Carrier for the wet cloth under a robot's water tank. Owners take it off to wash the cloth. Sizes in mm: x right, y forward from the robot's centre, z from the floor.

- Cloth: 4 thick, 286 wide, front edge at y −71.5, rear edge on a radius of 163.5. It must touch the floor lightly and peel off by hand.
- Tank: underside at z 7.3. Ledges on its flanks at x ±110.1 to ±112.1, y −100 to −86, top at z 16. Walls beside them at x ±116.
- Water outlets: stubs 7.2 in diameter at (±50, −88), down to z 3.6.
- A rear roller and its mount occupy x ±8, y −156 to −139, down to the floor.
- Outboard of x ±116 the robot's body is at z 13.
- Drag on the cloth: up to 26 N, the most the wheels can push.
- Always wet. Fitted and removed without tools.
- 30,000 a year.

With 4 mm of cloth below and the tank at z 7.3, the plate has little height. I make it 2 mm thick, its underside at z 3.5, so the cloth is pressed by about 0.5 mm. It is moulded in ABS, which water does not swell. Six low ribs bear on the tank and keep the plate flat.

Two holes of 7.5 mm fit over the water outlets. They let the water through and also take the 26 N of drag, so the hooks only hold the plate up.

Each hook reaches over a tank ledge with a 0.6 mm barb. The barb slopes at 45°, so a firm pull frees it. Ears at the front corners give the fingers something to pull.

Recesses 0.8 mm deep, along the front edge and at both sides of the rear, take hook-and-loop tape, so the cloth lies flat over it. A notch 38 mm wide clears the rear roller.

CAD program (CadQuery, mm):

```python
"""Mop plate."""

import math
import cadquery as cq

RIB = 1.6
DRAFT = 1.0
ROOT = 0.8
SHUT_OFF = 3  # the lean of an edge along which the halves of a mould shut on each other
DECK = 34  # top of the chassis
BODY_R = 163.5
RECESS_Z = 13


def polar(r, angle, about=(0, 0)):
    return about[0] + r * math.cos(math.radians(angle)), about[1] + r * math.sin(math.radians(angle))


TANK_X = 110
TANK_Z = (9.3, 31.3)
TANK_T = 2
NOZZLES = [(50, -88), (-50, -88)]
VALVE_D = 4
MOP_FRONT = -71.5
MOP_Z = (3.5, 5.5)
NOTCH_X = 18
NOTCH_Y = -139
MOP_HOOK_Y, MOP_HOOK_Z, MOP_HOOK_T, MOP_BARB = (-98, -88), 16, 1.4, 0.6
TAPE_T, FRONT_TAPE_X, FRONT_TAPE_Y = 0.4, 133, (-83.2, -73.2)


def segment(radius, xs, ys, corner):
    """What lies of a circle about the origin within a rectangle."""
    return (
        cq.Sketch()
        .circle(radius)
        .push([(sum(xs) / 2, sum(ys) / 2)])
        .rect(xs[1] - xs[0], ys[1] - ys[0], mode="i")
        .reset()
        .vertices()
        .fillet(corner)
    )


def at(z):
    return cq.Workplane("XY", origin=(0, 0, z))


def hook_tape():
    r, width, start, end = 142, 18, -90 + 16, -90 + 48
    inner, outer, middle = r - width / 2, r + width / 2, (start + end) / 2
    return (
        at(low)
        .moveTo(*polar(inner, start))
        .threePointArc(polar(inner, middle), polar(inner, end))
        .threePointArc(polar(width / 2, end + 90, polar(r, end)), polar(outer, end))
        .threePointArc(polar(outer, middle), polar(outer, start))
        .threePointArc(polar(width / 2, start - 90, polar(r, start)), polar(inner, start))
        .close()
        .extrude(2 * TAPE_T)
    )


def mop_hook(window=False):
    """A snap arm, whose barb slopes so that a pull on the plate's ear frees it; or the steel that forms the barb through the plate."""
    x = TANK_X + 2.2
    root, tip = (x - 0.2, MOP_HOOK_Z), (x - 0.2 - MOP_BARB, MOP_HOOK_Z + MOP_BARB)
    arm = [(x, high), (x + MOP_HOOK_T, high), (x + MOP_HOOK_T - 0.3, MOP_HOOK_Z + 3), (x + 0.2, MOP_HOOK_Z + 3), (tip[0], tip[1] + 0.4), tip, root]
    steel = [(x - 2.2, 0), (x + 0.1, 0), (x, high), root, tip, (tip[0] - 0.4, tip[1])]
    sides = (
        cq.Workplane("XY")
        .center(0, sum(MOP_HOOK_Y) / 2)
        .rect(400, MOP_HOOK_Y[1] - MOP_HOOK_Y[0] + 0.8)
        .extrude(DECK, taper=SHUT_OFF)
    )
    return cq.Workplane("XZ").polyline(steel if window else arm).close().extrude(200).intersect(sides)


low, high = MOP_Z
seat = TANK_Z[0] - TANK_T
plate = at(low).placeSketch(segment(BODY_R - 2, (-200, 200), (-200, MOP_FRONT - 0.5), 3)).extrude(high - low)

# ribs under the tank
rib_front = MOP_FRONT - 6
for x, rear in ((26, -150), (66, -138), (100, -118)):
    rib = at(low).pushPoints([(x, (rear + rib_front) / 2), (-x, (rear + rib_front) / 2)]).rect(RIB, rib_front - rear).extrude(seat - low)
    plate = plate.union(rib)
plate = plate.edges(
    cq.selectors.BoxSelector((-102, -151, high - 0.1), (102, rib_front + 0.5, high + 0.1), boundingbox=True)
).fillet(ROOT)

notch_y = NOTCH_Y + 1
notch = (
    cq.Workplane("XY")
    .center(0, (notch_y - 200) / 2)
    .rect(2 * (NOTCH_X + 1), notch_y + 200)
    .extrude(DECK)
    .edges("|Z")
    .fillet(11 + 1)
)
plate = plate.cut(notch)

# ears to grip it by
ear = at(low).placeSketch(segment(BODY_R - 2.5, (122, 200), (-80, -63.5), 3)).extrude(RECESS_Z - 0.5 - low, taper=DRAFT)
hollow = (
    at(RECESS_Z - 0.5)
    .placeSketch(segment(BODY_R - 4.2, (123.7, 200), (-78.3, -65.2), 1.4))
    .extrude(high - (RECESS_Z - 0.5), taper=DRAFT)
    .faces("<Z")
    .edges()
    .fillet(ROOT)
)
plate = plate.union(ear).union(ear.mirror("YZ"))
plate = plate.cut(hollow).cut(hollow.mirror("YZ"))

tape = hook_tape()
plate = plate.cut(tape).cut(tape.mirror("YZ"))

hook, window = mop_hook(), mop_hook(window=True)
plate = plate.union(hook).union(hook.mirror("YZ"))
plate = plate.cut(window).cut(window.mirror("YZ"))

# It holds the cloth's leading edge.
front_tape = (
    at(low)
    .center(0, sum(FRONT_TAPE_Y) / 2)
    .rect(2 * FRONT_TAPE_X, FRONT_TAPE_Y[1] - FRONT_TAPE_Y[0])
    .extrude(2 * TAPE_T)
    .edges("|Z")
    .fillet(2)
)
plate = plate.cut(front_tape)
plate = plate.cut(at(low).pushPoints(NOZZLES).circle((VALVE_D + 3.5) / 2).extrude(high - low))

result = plate
```
